- Guards the four propellers of a small camera drone, guides their air, and closes the belly under its electronics.
- Datum: ground level under the centre of the rotors; y to the tail, z up, mm.
- Propellers: 63 diameter, at (±38.2, ±38.2), turning between z 10 and 15.
- Hangs on six M2 screws from above. Seats at z 26.5: (±12.3, −63.5) and (±25, 0). Seats at z 24: (±9, 61.4).
- Inside, on the centre: a transmitter board 31 square, turned 45 degrees, with parts down to z 8.9. The boards above and on it need moving air.
- Above that board, a controller board at z 20.9 to 22.5 reaches x ±21.6. Behind it, on the centre, a capacitor 6.3 in diameter lies from y 27 to 38, down to z 15.
- A camera 14 wide tilts on the centre at y −52, between the front ducts; its body comes down to z 19.7.
- Foam bumpers 5 thick are taped round the outside.
- A light holder 24.2 wide hangs at the tail, down to z 9.7.
- Takes a 25 N diagonal knock on a corner at z 11.7.
- 5,000 a year.

Four rings, a belly and six posts in one piece need no joints where the knocks land, and at this volume a mould pays. PA6 is tough in thin walls.

Each throat is 33 mm in radius at its lower rim and clears the blade tips by about 1.6 mm. A bell mouth above it leads the air in. The wall is 1.4 mm at the lower rim. The lip stiffens the ring and overhangs the bumper.

The belly is eight-sided, so that it fits between the ducts. Four slots 12 mm wide face the rotors and a lobed vent opens below, for air past the boards. Two windows in each side web save material.

The posts have 3 mm seats for brass M2 inserts and are hollow below them. A plain 2.4 mm hole below each seat would leave lumps of about 4.4 mm beside the front posts and 3.7 mm beside the rear ones, and a lip with a flat underside would be 3.6 mm thick at the outer corners. Against walls of 1.2 to 1.4 mm, these would sink. So wider rooms, cored from below, leave walls of 1 to 1.7 mm under the front and rear posts, and the lip's underside is arched to keep it within 1.9 mm. Where these walls meet, the section is about 2 mm. Only round the rear inserts is it more, up to 2.6 mm between seat and throat, because the screws' places fix the one and the propeller the other. A slight sink can still show there, above the blades. Most walls have about a degree of draft. Tall faces where the mould halves shut on each other lean 3.5 degrees.

CAD program (CadQuery, mm):

```python
"""Duct frame."""

import math
import cadquery as cq

WHEELBASE = 108
ARM = round(WHEELBASE / 2 / math.sqrt(2), 1)
ROTORS = [(ARM, -ARM), (-ARM, -ARM), (-ARM, ARM), (ARM, ARM)]  # front left, front right, rear right, rear left
PLATE_TOP, PLATE_T = 29, 2.5
PLATE_Z = PLATE_TOP - PLATE_T
FRONT_POST, SIDE_POST, REAR_POST = (12.3, -63.5), (25, 0), (9, 61.4)
DRAFT = 1
LEAN = math.tan(math.radians(DRAFT))
SHUT_OFF = 3.5  # the lean of edges beside which a mould's halves shut on each other
SHUT_LEAN = math.tan(math.radians(SHUT_OFF))
THROAT_R, DUCT_R, WALL = 33, 34.4, 1.2
RIM_Z, WIDEST_Z, LIP_EDGE, LIP_T = 8.5, 9.6, 0.8, 1.9  # the lip's underside is arched where it would be thicker than LIP_T
DUCT_STEP = 4
DUCT_ROWS = [(0, 8.5, 18, 36.2, 38.2, 16.2), (20, 8.5, 18, 36.5, 39.8, 15.6), (45, 8.5, 18, 36.8, 41.5, 15.2), (70, 8.5, 18.2, 36.7, 39.8, 15.8),
             (90, 8.5, 18.7, 36.6, 38.5, 17), (110, 8.8, 20.2, 37, 38.4, 19), (126, 9, 22.6, 37, 38.2, 21.6), (134, 9, 23.4, 35.6, 36.6, 22.6),
             (144, 9, 22.6, 33.8, 34.1, 21.9), (160, 9, 18, 33.8, 34.2, 17.3), (172, 2, 17.5, 33.8, 34.2, 16.8), (186, 2, 17.5, 33.8, 34.2, 16.8),
             (202, 9, 17.5, 33.8, 34.2, 16.8), (226, 9, 18.5, 33.8, 34.2, 17.8), (244, 9, 25.5, 33.8, 34.1, 24.8), (252, 8.5, 25.5, 34.1, 34.6, 24.8),
             (262, 5, 20.8, 34.8, 35.6, 20), (272, 1, 19.2, 35, 35.8, 18.3), (282, 1, 18.2, 35, 35.8, 17.3), (294, 8.5, 17.5, 35.1, 35.9, 16.6),
             (312, 8.5, 17.4, 35.3, 36.2, 16.4), (336, 8.5, 17.7, 35.7, 37, 16.3)]
BURY_R = 33.7
DECK_Z, DECK_FRONT = 8.5, -34
PAN_H, PAN_CORNER, PAN_BOTTOM, PAN_TOP = 9, 2.5, (19, 16.6), (23, 20)  # half sizes along the axes and along the diagonals
PAN_SLOT_W, PAN_SLOT_Z, PAN_SLOT_OUT, PAN_SLOT_R = 12, 2.5, 19.2, 0.8
PAN_LIP_Z, PAN_LIP_LAND = 6.8, 0.6  # the wall over each slot ends in a land
VENT_D, VENT_LOBE, VENT_RECESS, VENT_RECESS_H = 13, (16.5, 7), (20, 12), 0.3
TROUGH_Z, TROUGH_HALF, TROUGH_END, TIE_SLOT, TIE_SLOT_Y = 4, 6.2, 49, (7.5, 2.6), 32
FRONT_RIB_Y, REAR_RIB_Y, RIB_Z = -45, 42.5, 2.4
TOWER_X = (22.1, 30.4)
BOSS_D, BOSS_H, INSERT_D, INSERT_L, POST_CORE_D = 5.8, 6.5, 3, 4, 2.4
WEB_T, WEB_RIB_X, WEB_RIB_Z, WAIST_X, WAIST_R, WAIST_HALF = 1.5, 46.3, 8.5, 59.8, 28, 13
INNER_WINDOW = [(32, -2.4, 0.8), (45, -2.4, 0.8), (45, 2.4, 0.8), (32, 2.4, 0.8)]
OUTER_WINDOW = [(47.6, -2.7, 1.5), (57.9, -5.2, 1), (57.9, 5.2, 1), (47.6, 2.7, 1.5)]
BRIDGE_LEAN = 0.03
FRONT_BRIDGE_Z, FRONT_BRIDGE_TOP, FRONT_BRIDGE_Y, FRONT_BAY = 11.5, 23.6, (-59, -64.9, -67.2), (9.2, -63.9)
REAR_BRIDGE_Y, REAR_BAY, REAR_BLOCK = (56.5, 67.3), 5.9, (11.4, 64.4)
WING_T, WING_X, WING_NOTCH_X, WING_TOP = 1, 12.3, 10.3, [(21.5, 19.2), (14.3, 22.6)]
HOLDER_T = 2.5
HOLDER_Z = PLATE_Z - HOLDER_T
POSTS = [(*FRONT_POST, PLATE_Z), (*SIDE_POST, PLATE_Z), (*REAR_POST, HOLDER_Z)]
# Rooms under the front and rear posts, so that no thick lumps sink
POST_ROOF, FRONT_ROOM, REAR_ROOM = 1.6, [(10.5, -60.5), (10.1, -64.9), (13.4, -66.2), (19, -66.2), (19, -60.5)], (7.1, 10.4, 57.8, 63.1)


def both(points):
    """Each point and its twin on the other side of the craft."""
    return [(s * x, *rest) for x, *rest in points for s in (1, -1)]


def whole(half):
    """The corners of a symmetric outline from those of its +x half."""
    return half + [(-x, *rest) for x, *rest in half[::-1] if x]


def together(*bodies):
    """Several bodies on one workplane, to be joined or cut in one go."""
    return cq.Workplane().newObject([shape for body in bodies for shape in body.vals()])


def pair(body):
    """A body and its twin on the other side of the craft."""
    return together(body, body.mirror("YZ"))


def rounded(plane, corners):
    """A closed outline on a workplane through corners (x, y, radius)."""
    arcs = []
    for a, b, c in zip(corners[-1:] + corners[:-1], corners, corners[1:] + corners[:1]):
        p, r = cq.Vector(b[0], b[1]), b[2] if len(b) > 2 else 0
        u, v = (cq.Vector(a[0], a[1]) - p).normalized(), (cq.Vector(c[0], c[1]) - p).normalized()
        half = math.acos(u.dot(v)) / 2
        arcs.append((p + u * (r / math.tan(half)), p + (u + v).normalized() * (r / math.sin(half) - r), p + v * (r / math.tan(half))))
    outline = plane.moveTo(arcs[-1][2].x, arcs[-1][2].y)
    for start, middle, end in arcs:
        outline = outline.lineTo(start.x, start.y)
        if (start - end).Length > 1e-6:
            outline = outline.threePointArc(middle, end)
    return outline.close()


def flared(outline, height):
    """A block on a level outline that widens upwards by the draft, with its corners kept sharp."""
    low = outline.val()
    high = low.offset2D(height * LEAN, "intersection")[0].moved(cq.Location((0, 0, height)))
    return cq.Workplane(obj=cq.Solid.makeLoft([low, high], True))


def duct_row(angle):
    """The duct's sizes at an angle, on curves through its rows that never overshoot them."""
    rows = [(a + turn, *rest) for turn in (-360, 0, 360) for a, *rest in DUCT_ROWS]
    k = max(i for i, row in enumerate(rows) if row[0] <= angle % 360)
    span = rows[k + 1][0] - rows[k][0]
    t, sizes = (angle % 360 - rows[k][0]) / span, []
    for c in range(1, 6):
        rates = [(rows[i + 1][c] - rows[i][c]) / (rows[i + 1][0] - rows[i][0]) for i in (k - 1, k, k + 1)]
        p, q = [2 * a * b / (a + b) if a * b > 0 else 0 for a, b in zip(rates, rates[1:])]
        sizes.append((1 + 2 * t) * (1 - t) ** 2 * rows[k][c] + t * t * (3 - 2 * t) * rows[k + 1][c] + t * (1 - t) * span * ((1 - t) * p - t * q))
    return sizes


def duct_section(rim, crest, crest_r, lip_r, lip):
    """The wall with its bell mouth, as runs of (radius, height)."""
    flare = min((crest_r - THROAT_R) * 1.4, 5.5)
    throat = lambda z: (THROAT_R + (z - RIM_Z) * LEAN, z)
    (r0, z0), top, under = throat(crest - flare), lip + LIP_EDGE / 2, lip - LIP_EDGE / 2
    mouth = [(crest_r - (crest_r - r0) * math.cos(t), z0 + flare * math.sin(t)) for t in (k * math.pi / 8 for k in range(5))]
    roll = [(crest_r, crest), (crest_r + (lip_r - crest_r) * 0.55, crest - (crest - top) * 0.28), (lip_r, top)]
    neck = (DUCT_R + max(-1.2, min(1, (lip_r - DUCT_R) * 5)) * (under - 1.5 - WIDEST_Z) * LEAN, under - 1.5)
    return [[throat(rim), mouth[0]], mouth, roll, [roll[-1], (lip_r, under)],
            [(lip_r, under), (neck[0] + (lip_r - neck[0]) * 0.3, max(under - 0.5, crest - LIP_T)), neck], [neck, (DUCT_R, WIDEST_Z)],
            [(DUCT_R, WIDEST_Z), (DUCT_R - (WIDEST_Z - rim) * LEAN, rim)], [(DUCT_R - (WIDEST_Z - rim) * LEAN, rim), throat(rim)]]


def duct_loft(section):
    """A closed loft round the rear left rotor, through section(*row)."""
    wires = []
    for angle in range(220, 580, DUCT_STEP):
        c, s = math.cos(math.radians(angle)), math.sin(math.radians(angle))
        runs = [[cq.Vector(ARM + r * c, ARM + r * s, z) for r, z in run] for run in section(*duct_row(angle))]
        wires.append(cq.Wire.assembleEdges([cq.Edge.makeSpline(run, parameters=[float(i) for i in range(len(run))]) if len(run) > 2
                                            else cq.Edge.makeLine(*run) for run in runs]))
    return cq.Workplane(obj=cq.Solid.makeLoft(wires + wires[:1]))


def duct_cones(radius, z0, z1, lean):
    """A cone on each rotor's axis, of that radius at z0."""
    return cq.Workplane().newObject([cq.Solid.makeCone(radius, radius + (z1 - z0) * lean, z1 - z0, cq.Vector(x, y, z0)) for x, y in ROTORS])


def pan(inset=0.0, top=PAN_H):
    """The eight-sided belly, or what lies an inset inside it."""
    belly = None
    for k, (low, high) in enumerate(2 * list(zip(PAN_BOTTOM, PAN_TOP))):
        corners = whole([(low + (high - low) * z / PAN_H - inset * 1.1, z) for z in (inset, top)])
        slab = rounded(cq.Workplane("XZ"), corners).extrude(2 * high, both=True).rotate((0, 0, 0), (0, 0, 1), 45 * k)
        belly = belly.intersect(slab) if k else slab
    return belly.edges("not #Z").fillet(PAN_CORNER - inset)


def pan_slots(lip):
    """The four cooling slots in the belly's slanted sides, each less a lip with these corners (radius, height)."""
    slot = (
        cq.Workplane(origin=(PAN_SLOT_OUT - 3, 0, PAN_SLOT_Z))
        .box(6, PAN_SLOT_W, PAN_H, centered=(True, True, False))
        .edges()
        .fillet(PAN_SLOT_R)
        .cut(rounded(cq.Workplane("XZ"), lip).extrude(PAN_SLOT_W, both=True))
    )
    return together(*[slot.rotate((0, 0, 0), (0, 0, 1), a) for a in (45, 135, 225, 315)])


def between_ducts(corners, z0, z1, flare=False, slant=0.0):
    """A block, drafted if it flares, whose flanks end inside the ducts' walls."""
    outline = rounded(cq.Workplane(origin=(0, 0, z0)), corners)
    if flare:
        block = flared(outline, z1 - z0)
    else:
        block = cq.Workplane(obj=cq.Solid.extrudeLinear(outline.val(), [], cq.Vector(0, slant * (z1 - z0), z1 - z0)))
    return block.cut(duct_cones(BURY_R, z0 - 1, z1 + 1, -LEAN / 2))


def strip(x0, x1, y0, y1):
    return [(x0, y0), (x1, y0), (x1, y1), (x0, y1)]


def trough_room(inset):
    """The room in the trough behind the belly."""
    corners = strip(inset - TROUGH_HALF, TROUGH_HALF - inset, 16, TROUGH_END - inset)
    block = flared(rounded(cq.Workplane(origin=(0, 0, TROUGH_Z + inset)), corners), 6)
    return block.cut(duct_cones(BURY_R + inset, TROUGH_Z, TROUGH_Z + 8, -LEAN))


def side_web():
    """The deck between two ducts with its rib and the wall of the waist."""
    stations = [TOWER_X[1] - 0.6, 33, 36, 40, 45, 51, 58, 66]
    crest = [(x, duct_row(360 - math.degrees(math.acos((x - ARM) / 35)))[1] - 0.35) for x in stations]
    underside = [(crest[0][0], crest[1][1] - WEB_T)] + [(x, z - WEB_T) for x, z in crest[1:]]
    waist = (
        cq.Workplane("XZ", origin=(WAIST_X + WAIST_R, 0, 0))
        .polyline([(-WAIST_R - WALL, RIM_Z + 0.3), (-WAIST_R, RIM_Z + 0.3), (-WAIST_R + 8 * LEAN, 16.3), (-WAIST_R - WALL - 8 * LEAN, 16.3)])
        .close()
        .revolve(360, (0, 0, 0), (0, 1, 0))
        .intersect(between_ducts(strip(50, 70, -WAIST_HALF - 2, WAIST_HALF + 2), RIM_Z - 1, 18))
    )
    return (
        cq.Workplane("XZ")
        .spline(crest)
        .polyline(underside[::-1], includeCurrent=True)
        .close()
        .extrude(WAIST_HALF, both=True)
        .cut(cq.Workplane(origin=(WAIST_X + WAIST_R, 0, 0)).cylinder(60, WAIST_R - 0.6))
        .cut(duct_cones(34.7, 10, PLATE_Z, -LEAN))
        .union(between_ducts(strip(WEB_RIB_X - 0.5, WEB_RIB_X + 0.5, -9, 9), WEB_RIB_Z, 17, flare=True))
        .union(waist)
    )


def tower_room():
    """The core of a side tower, open below, round the boss for its insert."""
    (x0, x1), (x, y) = TOWER_X, SIDE_POST
    boss = cq.Workplane(origin=(x - BOSS_D / 2, y, PLATE_Z - BOSS_H)).slot2D(2 * BOSS_D - 0.4, BOSS_D - 0.4)
    return (
        rounded(cq.Workplane(origin=(0, 0, DECK_Z - 0.5)), strip(x0 + WALL + 0.2, x1 - WALL - 0.1, -9, 9))
        .extrude(PLATE_Z - WALL - DECK_Z + 0.5, taper=DRAFT / 2)
        .cut(duct_cones(DUCT_R + 0.3, DECK_Z - 1, PLATE_Z, LEAN))
        .cut(flared(boss, BOSS_H))
    )


def side_openings():
    """The two windows of a web, and the seats of three inserts, which are cored from below."""
    openings = rounded(cq.Workplane(origin=(0, 0, 14.5)), INNER_WINDOW).extrude(10)
    openings = openings.union(rounded(cq.Workplane(origin=(0, 0, 14.5)), OUTER_WINDOW).extrude(10))
    for x, y, top in POSTS:
        deep = BOSS_H - INSERT_L + 0.5 if y == 0 else top - INSERT_L - DECK_Z + 0.2
        seat = cq.Workplane(origin=(x, y, top - INSERT_L)).circle(INSERT_D / 2).extrude(INSERT_L)
        core = cq.Solid.makeCone(POST_CORE_D / 2 + deep * LEAN / 2, POST_CORE_D / 2, deep, cq.Vector(x, y, top - INSERT_L - deep))
        openings = openings.union(seat).union(cq.Workplane(obj=core))
    return openings


def post_rooms():
    """The cores under a front and a rear post, open below; the rear one rises beside the wall round its insert."""
    front, rear = [
        rounded(cq.Workplane(origin=(0, 0, low - 0.5)), corners).extrude(top - POST_ROOF - low + 0.5, taper=DRAFT / 2)
        for corners, low, top in ((FRONT_ROOM, FRONT_BRIDGE_Z, FRONT_BRIDGE_TOP), (strip(*REAR_ROOM), DECK_Z, HOLDER_Z))
    ]
    wall = cq.Solid.makeCone(INSERT_D / 2 + 1, INSERT_D / 2 + 1 + INSERT_L * LEAN, INSERT_L, cq.Vector(*REAR_POST, HOLDER_Z - INSERT_L - 0.5))
    return front.union(rear).cut(duct_cones(DUCT_R + 0.05, DECK_Z - 1, PLATE_Z, LEAN)).cut(cq.Workplane(obj=wall))


def rear_wing():
    """The wall that carries the rear bridge's edge on to a duct."""
    back, ((end, _), (_, top)) = REAR_BRIDGE_Y[1], WING_TOP
    lean = (top - DECK_Z) * LEAN
    side = [(back - WING_T, DECK_Z), (back, DECK_Z), (back + lean * 0.6, top), (back - WING_T - lean * 0.6, top)]
    return (
        rounded(cq.Workplane("XZ"), [(WING_X, DECK_Z), (end, DECK_Z), *WING_TOP, (WING_X + (top - DECK_Z) * SHUT_LEAN, top)])
        .extrude(-back - 1)
        .intersect(rounded(cq.Workplane("YZ"), side).extrude(end))
        .cut(duct_cones(BURY_R + 0.15, DECK_Z - 1, PLATE_Z, LEAN / 2))
    )


def make_duct_frame():
    duct = duct_loft(duct_section)
    (x0, x1), (fy0, fy1, fy2), (ry0, ry1) = TOWER_X, FRONT_BRIDGE_Y, REAR_BRIDGE_Y

    # Belly pan, deck, and the trough under the capacitor
    frame = pan().faces("<Z").edges().fillet(1.2)
    frame = frame.union(between_ducts(strip(0.4 - x1, x1 - 0.4, DECK_FRONT, 30), DECK_Z, DECK_Z + WALL))
    frame = frame.union(between_ducts(strip(-TROUGH_HALF, TROUGH_HALF, 18, TROUGH_END), TROUGH_Z, DECK_Z + WALL, flare=True))
    lip = strip(PAN_SLOT_OUT - PAN_LIP_LAND, PAN_SLOT_OUT + 1, PAN_LIP_Z, 2 * PAN_H)
    frame = frame.cut(together(pan(WALL, PAN_H + 1), trough_room(WALL), pan_slots(lip)))
    vent = (
        cq.Workplane()
        .rect(VENT_LOBE[1], VENT_LOBE[0])
        .extrude(TROUGH_Z + 2)
        .edges("|Z")
        .fillet(2.5)
        .union(cq.Workplane().circle(VENT_D / 2).extrude(TROUGH_Z + 2))
    )
    tie_slot = cq.Workplane(origin=(0, TIE_SLOT_Y, 0)).slot2D(*TIE_SLOT, 90).extrude(TROUGH_Z + 2)
    recess = cq.Workplane().rect(*VENT_RECESS).extrude(VENT_RECESS_H).edges("|Z").fillet(5)
    frame = frame.cut(vent).cut(tie_slot).cut(recess)

    # Ribs between the skids
    frame = frame.union(between_ducts(strip(-9, 9, FRONT_RIB_Y - 0.55, FRONT_RIB_Y + 0.55), RIB_Z, DECK_Z + WALL, flare=True))
    frame = frame.union(between_ducts(strip(-9, 9, REAR_RIB_Y - 0.55, REAR_RIB_Y + 0.55), RIB_Z, TROUGH_Z + 0.5, flare=True))

    # Side towers and webs
    tower = (
        cq.Workplane("XZ")
        .polyline([(x0, DECK_Z + 0.3), (x1 - 0.3, DECK_Z + 0.3), (x1, 21.7), (x1 - 0.1, PLATE_Z), (x0 + 0.3, PLATE_Z)])
        .close()
        .extrude(11, both=True)
        .cut(duct_cones(BURY_R, DECK_Z, PLATE_TOP, LEAN / 2))
    )
    frame = frame.union(together(pair(tower), pair(side_web())))

    # Front bridge and its posts
    bridge = whole([(20, fy0), (20, fy2), (13, fy2), (7.5, fy1, 10)])
    frame = frame.union(between_ducts(bridge, FRONT_BRIDGE_Z, FRONT_BRIDGE_TOP, slant=-BRIDGE_LEAN))
    bay = [(x, y, 1) for x, y in strip(-FRONT_BAY[0], FRONT_BAY[0], FRONT_BAY[1], fy0 + 3)]
    frame = frame.cut(flared(rounded(cq.Workplane(origin=(0, 0, FRONT_BRIDGE_Z + WALL)), bay), 15))
    frame = frame.union(
        cq.Workplane(origin=(0, 0, FRONT_BRIDGE_TOP - 1))
        .pushPoints(both([FRONT_POST]))
        .circle(BOSS_D / 2 - 0.3)
        .extrude(PLATE_Z - FRONT_BRIDGE_TOP + 1, taper=DRAFT)
    )

    # Rear bridge and its posts
    notch = [(WING_NOTCH_X, REAR_BLOCK[1]), (WING_NOTCH_X, ry1 - WING_T), (WING_X + 0.5, ry1 - WING_T), (WING_X + 0.5, ry1)]
    floor = between_ducts(whole([(REAR_BLOCK[0], ry0), REAR_BLOCK, *notch]), DECK_Z, DECK_Z + WALL)
    frame = frame.union(together(floor, pair(rear_wing())))
    lean, out = (HOLDER_Z - DECK_Z) * LEAN, (HOLDER_Z - DECK_Z) * SHUT_LEAN
    foot = rounded(cq.Workplane(origin=(0, 0, DECK_Z + 0.3)), strip(REAR_BAY, REAR_BLOCK[0] - 0.1, ry0 + 0.2, REAR_BLOCK[1]))
    head = rounded(cq.Workplane(origin=(0, 0, HOLDER_Z)),
                   strip(REAR_BAY + lean, REAR_BLOCK[0] - 0.1 + out, ry0 + 0.2 + lean, REAR_BLOCK[1] - lean))
    post = cq.Workplane(obj=cq.Solid.makeLoft([foot.val(), head.val()], True))
    frame = frame.union(pair(post.cut(duct_cones(BURY_R + 0.1, DECK_Z, PLATE_Z, LEAN / 2))))

    # The four ducts
    frame = frame.union(together(pair(duct), pair(duct.mirror("XZ"))))
    return frame.cut(together(pair(tower_room()), pair(post_rooms()), pair(side_openings())))


result = make_duct_frame()
```
